This is the fixed inboard part of a drone's rotor arm. All distances run outward from the hub's centre.

Two clamps, each 11 mm long and bored 30.05 mm, hold it at 92 and 130 mm. At the far end it enters a joint socket bored 30.1 mm, 36 mm deep, whose floor is at 304 mm. The joint is bonded, and 3 mm pegs also enter from both sides at 278 and 296 mm, their tips stopping 14 mm from the axis. One 3 mm peg comes from above at 92 mm to set the arm's rotation, its tip stopping 11 mm from the axis. It also holds a nylon bush, 26.7 mm outside and 20 mm inside, which reaches 16 mm into the tube's inboard end and keeps the wires off the sawn edge. The bush's flange stands 2 mm out in front of that end.

A rotor at 700 mm lifts with up to 86 N. A cable with a plug of 15.5 x 8.2 mm must be drawn through, and nothing may stand in its way. The mating plug ends at 62 mm, and its wires need room to turn in. Outdoor use, 240 a year.

Clamps and socket fix the outside at 30 mm, so the wall and length are left to choose. I saw 6061-T6 tube with a 1.5 mm wall to 222 mm, from 82 to 304 mm. That gives the wires 18 mm between the plug and the bush's flange at 80 mm, and bottoms the tube in its socket.

The worst bending is at the outer clamp's face: 86 x (0.700 - 0.1355) = 48.5 N m. On a section modulus of 911 mm³ that is 53 MPa, well inside the alloy's strength.

The wall also suits the side pegs. Their tips enter it by 1 mm and leave 0.5 mm, so the 27 mm bore stays clear there. The four side holes lie at mid-height, where lift causes little bending stress. The top hole sits within the inner clamp. Its peg stands 2.5 mm into the tube's bore, but ends 1 mm short of the bush's, so the plug, 17.5 mm across its corners, still passes through the 20 mm there. All five are 3.1 mm, pass through one wall only and are drilled in a jig before black anodising.

The model, in OpenSCAD:

```openscad
// Inner arm. z = 0 is its inboard end, 82 mm from the hub's centre, and z runs outward; +x is down in the craft.

$fn = 96;

PEG_HOLE = 3.1;  // takes a dowel, or the tip of an M3 screw that stands as a peg
ARM_D = 30;
CLAMP_R = [92, 130];
INNER_FROM = 82;
INNER_WALL = 1.5;
FOLD_R = 318;
HEAD_L = 14;
BARREL_PEG_X = [-40, -22];
INNER_L = FOLD_R - HEAD_L - INNER_FROM;

// A place on the arm's axis whose z points out through the wall.
module radial(angle, z) {
    translate([0, 0, z]) rotate([0, 90, angle]) children();
}

module tube(d, wall, length) {
    linear_extrude(length)
        difference() {
            circle(d = d);
            circle(d = d - 2 * wall);
        }
}

ARM_PEG_Z = CLAMP_R[0] - INNER_FROM;
INNER_HOLES = [
    [180, ARM_PEG_Z],
    for (side = [-90, 90], x = BARREL_PEG_X) [side, FOLD_R + x - INNER_FROM]
];

difference() {
    tube(ARM_D, INNER_WALL, INNER_L);
    for (hole = INNER_HOLES)
        radial(hole[0], hole[1]) cylinder(d = PEG_HOLE, h = ARM_D);
}
```
